Eight mandolin strings pull 750 N along this neck and headstock, crossing the string nut 5.9 mm above the fingerboard's seat. That seat, the datum, is 28 mm wide at the nut and widens 1.5° a side to the body's shoulder 188.4 mm away, where a mortise tilted 5.5° takes a 25.3 mm dovetail (14° flanks, 14 mm waist, 3° taper a side over 35 mm) and the heel meets the back 48.5 mm down. A 5 mm tie rod runs from a 10 mm washer, 12 mm from the nut and 6 mm deep, to a 12 mm square anchor at 172 mm, 12.2 mm deep, and is tightened from the head; 6 mm tuner posts in 8.1 mm press-in bushings stand 14.5 mm each side of centre, the first 45.5 mm behind the 5 mm thick nut and the rest at 23 mm pitch, with string holes 21.5 mm above rear plates. Five 2.2 mm tapping screws hold each plate, in line with its posts, the first 8.5 mm nearer the nut than the first post and the rest at 23 mm pitch; three more hold a cover over the rod's nut, two 5 mm behind the string nut and 9 mm each side of centre, one on centre at 32.5 mm.

One piece of maple, routed on angle fixtures, carries the pull from posts to body without a joint.

The head is 13.5 mm thick, so the string holes stand 8 mm above its face, higher than the strings at the nut. On a level head the strings would lift off the nut. I tilt it back 14°, and they leave downward at 10° or more.

Under the hand the neck is a rounded U, 16.5 mm deep at the nut and 19 mm before the heel. The rod's slot is 5.2 mm wide, opens to the fingerboard's seat and is straight in plan, so a cutter sinks it from above. It leaves about 3.4 mm of wood at the thinnest place, the price of a slim neck with a low rod. A 9 mm wide pocket behind the washer admits the rod's nut and a key.

The bushing holes are 8 mm, for a 0.1 mm press fit.

CAD program (CadQuery, mm):

```python
"""Neck."""

from math import cos, dist, radians, sin, tan
import cadquery as cq

DEPTH = 45
EDGE = 5
RIB = DEPTH - 2 * EDGE
JOINT_Y = 309  # shoulders of the neck
DOVETAIL_W, DOVETAIL_R, FLANK_L, FLANK_ANGLE = 14, 5.5, 12, 14  # at the narrowest, at the foot of the heel
DOVETAIL_TAPER = 3
PITCH = 5.5
TAPER = 1.5
NUT_Y, NUT_Z = 496.5, -9.5
NUT_W = 28
NUT_T = 5
NECK_T, HEEL_T, HEEL_Y, HEEL_R, FOOT_R = 16.5, 19, -149, 18, 15
ROD_Z = -6
ROD_SEAT = -12
ROD_OUT = 8
ROD_RISE, ROD_SLOPE_L, ROD_R, ROD_LEVEL_L = 5, 38, 770, 55  # it dips to the back of the neck
ANCHOR_W = 12
ANCHOR_T = 5
ROD_SLOT = 5.2
WASHER_SLOT = (13.2, 4)
KEY_SLOT = 9
POCKET_DEPTH = 5.3
POCKET_L = 40
HEAD_ANGLE = 14
HEAD_T = 13.5
THROAT_R, THROAT_TURN = 39, 51
HEAD_SIDE = [(THROAT_R, -THROAT_TURN), (0, 62), (255, -10)]
HEAD_SCROLL = [(117, -34.5), (0, 143.5), (15, -79), (8.5, -62), (1.3, -162), (9, 83), (10.5, 80), (18, 110), (117, -19)]
HEAD_HOOK = [(95, -41), (23, 31), (8, 119), (2.5, 100), (0, 25), (3.5, -198)]
COVER_SCREWS = [(-9, 5), (9, 5), (0, 32.5)]
SCREW_PILOT = 1.6
POST_X, POST_Y, POST_PITCH = 14.5, 45.5, 23
BUSH_HOLE = 8
PLATE_SCREW_Y = -8.5


def steps_of(steps):
    """Each step as (length, angle, signed radius)."""
    return [(s[0] * radians(abs(s[1])), s[1], s[0] * (1 if s[1] > 0 else -1)) if isinstance(s, tuple) else (s, 0, 0) for s in steps]


def run_length(steps):
    return sum(s[0] for s in steps_of(steps))


def share(step, part):
    return (step[0], step[1] * part) if isinstance(step, tuple) else step * part


def ahead(pose, steps):
    """Where the steps lead from pose (x, y, heading)."""
    x, y, heading = pose
    for length, angle, radius in steps_of(steps):
        chord = 2 * radius * sin(radians(angle / 2)) if angle else length
        x, y = x + chord * cos(radians(heading + angle / 2)), y + chord * sin(radians(heading + angle / 2))
        heading += angle
    return x, y, heading


def beside(pose, right=0):
    return pose[0] + right * sin(radians(pose[2])), pose[1] - right * cos(radians(pose[2]))


def path(pose, steps, right=0):
    """The lines (two points) and arcs (three points) of the steps, offset to their right."""
    edges = []
    for step in steps:
        a, mid, b = (beside(ahead(pose, [share(step, part)]), right) for part in (0, 0.5, 1))
        if run_length([step]):
            edges.append((a, mid, b) if isinstance(step, tuple) else (a, b))
        pose = ahead(pose, [step])
    return edges


def flipped(edges):
    """The other half of a symmetric outline."""
    return [tuple((-x, y) for x, y in edge[::-1]) for edge in edges[::-1]]


def outline(plane, *items):
    """The wire along these edges and points, with straight lines across the gaps."""
    end = items[0][0]
    drawing = cq.Workplane(plane).moveTo(*end)
    for item in items:
        if dist(end, item[0]) > 1e-5:
            drawing = drawing.lineTo(*item[0])
        if len(item) == 3:
            drawing = drawing.threePointArc(item[1], item[2])
        elif len(item) == 2:
            drawing = drawing.lineTo(*item[1])
        end = item[-1]
    return drawing.close()


def half_width(y):
    return NUT_W / 2 - y * tan(radians(TAPER))


NECK = cq.Location((0, NUT_Y, NUT_Z), (-PITCH, 0, 0))  # in the body's frame
BODY = NECK.inverse  # in the neck's frame
HEAD = cq.Location((0, NUT_T, 0), (-HEAD_ANGLE, 0, 0))  # in the neck's frame
ROD = cq.Location((0, ROD_SEAT, ROD_Z), (ROD_RISE, 0, 0))  # in the neck's frame
POSTS = [(side * POST_X, POST_Y + k * POST_PITCH) for side in (-1, 1) for k in range(4)]
PLATE_SCREWS = [PLATE_SCREW_Y + k * POST_PITCH for k in range(5)]


def drill(d, depth):
    """The room that a drill with a 118 degree point leaves."""
    section = [(0, 2), (0, -depth - 0.3 * d), (d / 2, -depth), (d / 2, 2)]
    return cq.Workplane("XZ").polyline(section).close().revolve(360, (0, 0, 0), (0, 1, 0)).val()


def flank(height):
    """The treble half of the dovetail, from its shoulder inward, at a height over the foot of the heel."""
    x = DOVETAIL_W / 2 + DOVETAIL_R + height * tan(radians(DOVETAIL_TAPER))
    return path((x, JOINT_Y, 180), [(DOVETAIL_R, 90 + FLANK_ANGLE), FLANK_L, (DOVETAIL_R, -90 - FLANK_ANGLE)])


def dovetail(height):
    """From the treble shoulder round the tenon to the bass shoulder."""
    plane = cq.Plane(BODY * cq.Location((0, 0, -DEPTH + EDGE + height)))
    return outline(plane, *flank(height), *flipped(flank(height)))


def quarter_ellipse(a, corner, b):
    """From a to b, tangent there to the lines from the corner."""
    x, y, centre = corner - b, corner - a, a + b - corner
    z = x.cross(y).normalized()
    rows = zip(x.toTuple(), y.toTuple(), z.toTuple(), centre.toTuple())
    return cq.Edge.makeCircle(1, angle1=0, angle2=90).transformGeometry(cq.Matrix([list(row) for row in rows]))


def neck_section(back, up, depth, flat, rise, half=lambda point: half_width(point.y)):
    """A U across the neck: its back is flat to x = +-flat and rounds into the flanks rise higher."""
    x, top, turn = cq.Vector(1, 0, 0), back + up * depth, back + up * rise
    edges = [
        cq.Edge.makeLine(back - x * flat, back + x * flat),
        cq.Edge.makeLine(top + x * half(top), top - x * half(top)),
    ]
    for way in (x, x * -1):
        edges.append(quarter_ellipse(back + way * flat, back + way * half(back), turn + way * half(turn)))
        edges.append(cq.Edge.makeLine(turn + way * half(turn), top + way * half(top)))
    return cq.Wire.assembleEdges(edges)


ROD_START, ROD_PATH = (ROD_SEAT, ROD_Z, 180 + ROD_RISE), [ROD_SLOPE_L, (ROD_R, -ROD_RISE), ROD_LEVEL_L]
ANCHOR_Y, ANCHOR_Z, _ = ahead(ROD_START, ROD_PATH)
ROD_TIP, WHOLE_ROD = ahead(ROD_START, [-ROD_OUT]), [ROD_OUT + ROD_SLOPE_L, ROD_PATH[1], ROD_LEVEL_L + ANCHOR_T - 1]
HEAD_BACK = HEAD * cq.Location((0, 0, -HEAD_T))
COVER_PILOTS = [(HEAD * cq.Location((x, y, 0)), SCREW_PILOT, 8) for x, y in COVER_SCREWS]
PLATE_PILOTS = [
    (HEAD_BACK * cq.Location((side * POST_X, POST_Y + y, 0), (0, 180, 0)), SCREW_PILOT, 9.5)
    for side in (-1, 1)
    for y in PLATE_SCREWS
]

# The carved shape, before slots and holes
up, head = cq.Vector(0, 0, 1), cq.Plane(HEAD)
at_nut = neck_section(cq.Vector(0, NUT_T, -NECK_T), up, NECK_T, 0.5, NECK_T - 2)
at_heel = neck_section(cq.Vector(0, HEEL_Y, -HEEL_T), up, HEEL_T, 0.5, HEEL_T - 2)

throat = [at_nut]
for part in (0.25, 0.5, 0.75, 1):
    x, y, _ = ahead((half_width(NUT_T), 0, 90), [(THROAT_R, -THROAT_TURN * part)])
    depth = HEAD_T + (NECK_T - HEAD_T) * (1 - part) ** 1.5
    rise = 0.5 + (NECK_T - 2.5) * (1 - part) ** 1.2
    back = head.toWorldCoords((0, y, -depth))
    throat.append(neck_section(back, head.zDir, depth, (x - 0.5) * part**1.5, rise, lambda _: x))

heel = []
for part in (0, 0.25, 0.5, 0.75, 1):
    way = cq.Vector(0, -sin(radians(90 * part)), cos(radians(90 * part)))
    back = cq.Vector(0, HEEL_Y, -HEEL_T - HEEL_R) + way * HEEL_R
    flat = 0.5 + (half_width(HEEL_Y - HEEL_R) - FOOT_R - 0.5) * part**2
    heel.append(neck_section(back, way, DEPTH, flat, HEEL_T - 2 + (FOOT_R - HEEL_T + 2) * part**2))

# The heel ends at the shoulders and at its foot
heel_room = cq.Workplane(cq.Plane(BODY * cq.Location((0, JOINT_Y, -DEPTH + EDGE)))).box(
    100, 100, 100, centered=(True, False, False)
)
above = cq.Workplane("XY", origin=(0, HEEL_Y, 0)).box(200, 200, 100, centered=(True, True, False))
tenon = cq.Solid.makeLoft([dovetail(height).val() for height in (0, RIB)], True)

neck = (
    cq.Workplane(obj=cq.Solid.makeLoft(heel))
    .union(cq.Solid.extrudeLinear(heel[-1], [], up * -HEEL_R))
    .cut(above)
    .intersect(heel_room)
    .union(tenon)
    .union(dovetail(RIB).extrude(DEPTH))
    .cut(above)
    .union(cq.Solid.makeLoft([at_heel, at_nut]))
    .union(cq.Solid.makeLoft(throat))
)

# The head, from the end of the throat
ear = ahead((half_width(NUT_T), 0, 90), HEAD_SIDE[:1])
treble = path(ear, HEAD_SIDE[1:] + HEAD_SCROLL)
bass = flipped(path(ear, HEAD_SIDE[1:] + HEAD_HOOK))
neck = neck.union(outline(head, *treble, *bass).extrude(-HEAD_T))

# The rod and its anchor
bed = path(ROD_TIP, WHOLE_ROD, -ROD_SLOT / 2)
neck = neck.cut(
    outline("YZ", *bed, ((bed[-1][-1][0], 1),), ((bed[0][0][0], 1),)).extrude(ROD_SLOT / 2, both=True)
)
neck = neck.cut(
    cq.Workplane("XY", origin=(0, ANCHOR_Y - ROD_SLOT / 2, 0))
    .slot2D(ANCHOR_W + ROD_SLOT, ROD_SLOT)
    .extrude(ANCHOR_Z - ANCHOR_W / 2)
)

# Room for the washer, the nut and the key, in the rod's frame
pocket = (
    cq.Workplane("XY", origin=(0, WASHER_SLOT[1] / 2, 0))
    .rect(*WASHER_SLOT)
    .extrude(NECK_T)
    .edges("|Z")
    .fillet(1.6)
    .union(cq.Workplane("XY", origin=(0, POCKET_L / 2, 0)).slot2D(POCKET_L, KEY_SLOT, 90).extrude(NECK_T))
)
neck = neck.cut(cq.Workplane(obj=pocket.val().moved(ROD * cq.Location((0, 0, -POCKET_DEPTH)))))

for place, d, depth in COVER_PILOTS + PLATE_PILOTS:
    neck = neck.cut(cq.Workplane(obj=drill(d, depth).moved(place)))
neck = neck.cut(cq.Workplane(head).pushPoints(POSTS).circle(BUSH_HOLE / 2).extrude(-HEAD_T - 1))

result = neck
```
